At the rear end of a drone's tail cone, two bonded plastic half shells must carry a pusher motor that can be taken off. This part joins the motor's mount to the cone.

- Cone: inside diameter 41 mm at its end face, walls 1.5 mm, seam top and bottom.
- Motor mount: plug of 36.94 mm diameter, 18 mm long, with a 44 mm flange whose face stands 0.12 mm behind the cone's end.
- Mount's threads: M3 from left and right, 5.1 and 13.1 mm ahead of the flange face. Screw heads, 5.7 mm, pass through slots in the cone.
- Loads: 35 N forward thrust, 1.3 N·m motor torque, vibration.
- The motor leads run forward through the middle.
- Outdoors, with some motor heat.
- Quantity: 200 a year.

The mount needs a round, repeatable seat that a formed shell cannot give. A ring turned from 6061-T6 tube does it, cross-drilled in a jig and anodised black.

The outside is 40.6 mm, which leaves about 0.2 mm all round for adhesive at the cone's 41 mm end and ties the two halves across their seam. The bore is 37 mm, and must be held to H7 (+0.025/0) after anodising, so the plug has at least 0.06 mm of play in diameter and the motor stays true; a 0.5 mm lead-in starts it. That leaves a 1.8 mm wall.

The ring is 24 mm long. Its bond area is π x 40.6 x 24 = 3,060 mm², less 170 mm² for the cone's two slots of 14.5 x 6.5 mm, so the 64 N that the torque puts on its surface gives 0.02 MPa. Its rear face meets the flange 0.12 mm behind the shells, so thrust goes into metal and not onto the shell edges. Four 3.4 mm holes, two on each side, clear the M3 screws, whose heads bear on the ring.

The part in CadQuery (millimetres):

```python
"""Tail sleeve. Bonded into the end of the tail cone, which it ties together; the pusher mount is screwed to it.

z points to the rear. z = 0 is the face on which the motor stands, 2 mm behind the flange face that meets the ring; the ring runs from z = -2 to z = -26.
TAIL_Y (the cone's end) and MOUNT_SCREW_YS are measured along the drone, from its own origin."""

import cadquery as cq

LEAD_IN = 0.5
CLEAR = {2.2: 2.5, 2.9: 3.2, 3: 3.4, 4: 4.5, 5: 5.5}  # clearance hole of each screw
TAIL_Y = 806
TAIL_SLEEVE = (40.6, 37, 24)
MOUNT_SCREW_YS = (793, 801)
MOUNT_FLANGE = 2
MOUNT_GAP = 0.12
MOUNT_SCREW_ZS = [y - TAIL_Y - MOUNT_FLANGE - MOUNT_GAP for y in MOUNT_SCREW_YS]

outside, bore, length = TAIL_SLEEVE
sleeve = (
    cq.Workplane("XY", origin=(0, 0, -MOUNT_FLANGE))
    .circle(outside / 2)
    .circle(bore / 2)
    .extrude(-length)
    .faces(">Z")
    .edges(cq.selectors.RadiusNthSelector(0))
    .chamfer(LEAD_IN)
)
screw_holes = (
    cq.Workplane("YZ")
    .pushPoints([(0, z) for z in MOUNT_SCREW_ZS])
    .circle(CLEAR[3] / 2)
    .extrude(outside, both=True)
)

result = sleeve.cut(screw_holes)
```
